- Gives a positioner one home mark per turn: it stands still on a fixed shaft while a slotted optical sensor travels round it.
- Datum: the shaft's axis, and the end face of a gear hub on it (height 0).
- The shaft is 25 mm, with a keyway 8 mm wide and 4 mm deep that is open at the top.
- A tab washer 42 mm across and a locknut, 8.25 mm high together, clamp the part on the hub. The shaft ends at height 9.5.
- The sensor's slot is 3.1 mm wide, centred at radius 30. Its jaws begin at height 5.3 and the slot's roof is at 12.5.
- The mark lies 90 degrees anticlockwise from the keyway, seen from the nut.
- It must not slip: 0.1 degree is 0.05 mm at the sensor.
- 2,000 a year, in a greased housing.

The shaft's end leaves 9.5 - 8.25 = 1.25 mm under the washer, so the vane is 1 mm steel sheet. It is laser cut, bent once and zinc plated.

A 38 mm disc sits between hub and washer. Friction from the nut holds it, and a lug 7.7 mm wide in the keyway sets its angle to within 1.5 degrees: the lug has 0.15 mm of play on each side, and the disc another 0.15 mm round the shaft. The lug ends 0.5 mm short of the keyway's floor, so it never lifts the disc off centre.

One arm 8 mm wide runs out and turns up at radius 30. The upright tab is 1 mm thick in a 3.1 mm slot, which leaves 1.05 mm on each side at the tab's middle. The tab is flat, so its outer corners pass at radius 30.76, and 0.79 mm is left for run-out and bending error. It is 9 mm high: 3.7 mm inside the jaws, and 3.5 mm short of the roof. The bend starts at radius 28.5, well outside the tab washer.

The part in build123d (millimetres):

```python
"""Home vane."""

from build123d import *

SHAFT = 25
KEY_W = 8
KEY_SUNK = 4
NUT_D = 38
VANE_T = 1
VANE_R = 30
VANE_TAB = 8
VANE_H = 9
HOME_ANGLES = (270,)  # one tab, so one home mark in a turn of the pan
VANE_ROOT = VANE_R - 1.5 * VANE_T  # where its bend begins


def vane_flat(reach, angles):
    with BuildSketch() as flat:
        Circle(NUT_D / 2)
        for angle in angles:
            Rectangle(reach, VANE_TAB, rotation=angle, align=(Align.MIN, Align.CENTER))
        Circle(SHAFT / 2 + 0.15, mode=Mode.SUBTRACT)
        with Locations((KEY_SUNK + 0.5 - SHAFT / 2 - 1, 0)):  # lug in the keyway
            Rectangle(6, KEY_W - 0.3, align=(Align.MAX, Align.CENTER))
    return flat.sketch


angles = HOME_ANGLES

t, start = VANE_T, VANE_ROOT
with BuildPart() as piece:
    extrude(vane_flat(start, angles), amount=t)
    for angle in angles:
        with BuildSketch(Plane.XZ.rotated((0, 0, angle))):
            with Locations((start, 2 * t)):
                Circle(2 * t)
                Circle(t, mode=Mode.SUBTRACT)
                Rectangle(2 * t, 2 * t, align=(Align.MIN, Align.MAX), mode=Mode.INTERSECT)
            with Locations((start + t, 2 * t)):
                Rectangle(t, VANE_H - 2 * t, align=Align.MIN)
        extrude(amount=VANE_TAB / 2, both=True)

result = piece.part
```
